In a robot arm's joint, the next link turns in the mouth of a housing. This ring fills the space between them, so that dust and coolant mist do not reach the reducer.

From the housing's mouth inward:

- Housing bore 110 mm; the ring stays with the housing.
- The turning spigot is 102.96 mm across, reaches 6 mm in and runs at 225 deg/s, to and fro, for years without lubrication.
- Heads of the reducer's screws begin 10.5 mm in.
- The next link's face passes 0.5 mm outside the mouth.
- A roller bearing in the reducer guides the link. The ring must carry no load and add next to no friction, also when the joint is warm.
- Three per arm, 300 a year.

Dry running at 0.2 m/s for years suggests PTFE: it needs no grease and does not score the link. The section is a plain ring, so it is parted from tube.

It is 10 mm long, flush with the mouth and 0.5 mm short of the screw heads. The outside is 109.9 mm, which leaves 0.05 mm all round for epoxy, and is etched for bonding; untreated PTFE takes no glue. A light press of 0.08 mm would not hold the ring: for each degree of cooling PTFE shrinks about 0.011 mm more than the aluminium bore, so 7 degrees undo the press, and PTFE that has crept in a warm joint comes loose sooner still. The ring laps the heads of the reducer's screws, so to change a reducer it is cut out, the bore is scraped clean and a new ring is glued in. A 0.5 mm chamfer at the inner end starts it in the bore.

The bore is 103.3 mm, and gluing does not close it as a press would. It leaves 0.17 mm of radial play round the spigot, or 0.12 mm on one side if the ring sits off centre in its glue. That allows for the PTFE swelling inward when warm, since the housing stops it from growing outward. The long, narrow gap holds dust back without the drag of a lip. It does not stop coolant mist, which drifts through an open gap: for that, whoever orders the reducer is asked for a lip seal on its output bearing, 85 mm across, and under 95 mm outside to clear the screw heads. There the lip runs in the bearing's grease; here it would run dry.

The model, in FreeCAD:

```python
"""Large slide ring. Between the heads of the reducer's screws and the next link. The housing's mouth is at z = -68, and +z runs inward."""

import FreeCAD as App
import Part
from FreeCAD import Vector

LEAD_IN = 0.5
BOND = 0.05  # glue line
mouth = -68
spigot = 51.5
gear, gear_face, gear_screw = 55, -53.5, 4  # size 25 hat-type reducer
SLIDE_PLAY = 0.15  # on the radius of the slide ring's bore; the ring swells inward when the joint is warm

# The outside is etched for bonding and glued into the housing with epoxy
bore, outside, top = spigot + SLIDE_PLAY, gear - BOND, gear_face - gear_screw - 0.5
base = Vector(0, 0, mouth)
slide = Part.makeCylinder(outside, top - mouth, base).cut(Part.makeCylinder(bore, top - mouth, base))
rim = [e for e in slide.Edges
       if isinstance(e.Curve, Part.Circle) and abs(e.Curve.Radius - outside) < 0.01 and abs(e.CenterOfMass.z - top) < 0.01]
slide = slide.makeChamfer(LEAD_IN, rim)

result = slide
Part.show(result)
```
